- Clamps the inner rings of two ball bearings, with spacers and a pulley between them, against a shoulder on a hollow spindle.
- Datum: the lower face of the lower bearing; the nut is below it (mm).
- Spindle thread: M12 x 1.
- Bearing 6901: the inner ring's face is 15.8 across. Nothing beyond it may be touched.
- The nut sits in a round recess, 21 across and 4 deep. A turning nozzle stem starts 4.5 below the datum.
- Clamp force about 1 kN. Tightened from below, over the spindle's end.
- Must come off for a belt change.
- 300 a year; clean room air with some glue.

A standard M12 nut is too tall, and its corners would reach past the inner ring. This one is 4 mm high, which fills the recess, gives four turns of thread and leaves 0.5 mm to the stem.

It is turned from hexagon bar, 14 mm across flats. The corners measure 16.2 mm, just over the ring's 15.8 mm, so the last 0.5 mm towards the bearing is turned to a round face of 13.9 mm. That face touches the inner ring alone. The ring's bore has a corner of 0.3 mm, so the two meet from 12.6 to 13.9 mm, on 27.1 mm². At 1 kN that bears 1,000 / 27.1 = 37 MPa, which is little for either.

The small hexagon leaves 2.4 mm all round for a thin socket in the 21 mm recess. The price is a wall of only 1 mm outside the thread at the flats, so the nut must not be overtightened. Stainless 303 turns and taps easily and needs no coat against rust. But the spindle is of 303 too, and such threads can gall and seize when dry, and nothing in the nut's shape keeps it from working loose as the spindle turns to and fro. So it goes on with a drop of low-strength thread locker, of a grade that cures on stainless steel, which lubricates the thread while the nut is tightened, then holds it, and still lets it off for a belt change. The drop goes into the nut's thread, not on the spindle's, so that screwing the nut on wipes the surplus away from the bearing. Each refit takes a fresh drop.

The part in build123d (millimetres):

```python
"""Spindle nut. Z = 0 is its lower face, 4 mm below the bearing's lower face; Z points up to the bearing."""

from functools import cache
from build123d import *

SPINDLE_D = 12
SPINDLE_NUT = (14, 4)
UP = (0, 0, 1)
STANDING = (Align.CENTER, Align.CENTER, Align.MIN)


def rods(d, at, along, length, mode=Mode.ADD):
    with Locations(*[Plane(p, z_dir=along) for p in at]):
        Cylinder(d / 2, length, align=STANDING, mode=mode)


def disc(d, z0, z1, mode=Mode.ADD):
    rods(d, [(0, 0, z0)], UP, z1 - z0, mode)


def hexagon(flats, z0, z1, mode=Mode.ADD):
    with BuildSketch(Plane.XY.offset(z0)) as sketch:
        RegularPolygon(flats / 2, 6, major_radius=False)
    extrude(sketch.sketch, z1 - z0, mode=mode)


@cache
def make_spindle_nut():  # its round face bears on the inner ring alone; low-strength thread locker in its thread holds it
    flats, height = SPINDLE_NUT
    with BuildPart() as nut:
        hexagon(flats, 0, height - 0.5)
        disc(flats - 0.1, 0, height)
        disc(SPINDLE_D, 0, height, Mode.SUBTRACT)
    return nut.part


result = make_spindle_nut()
```
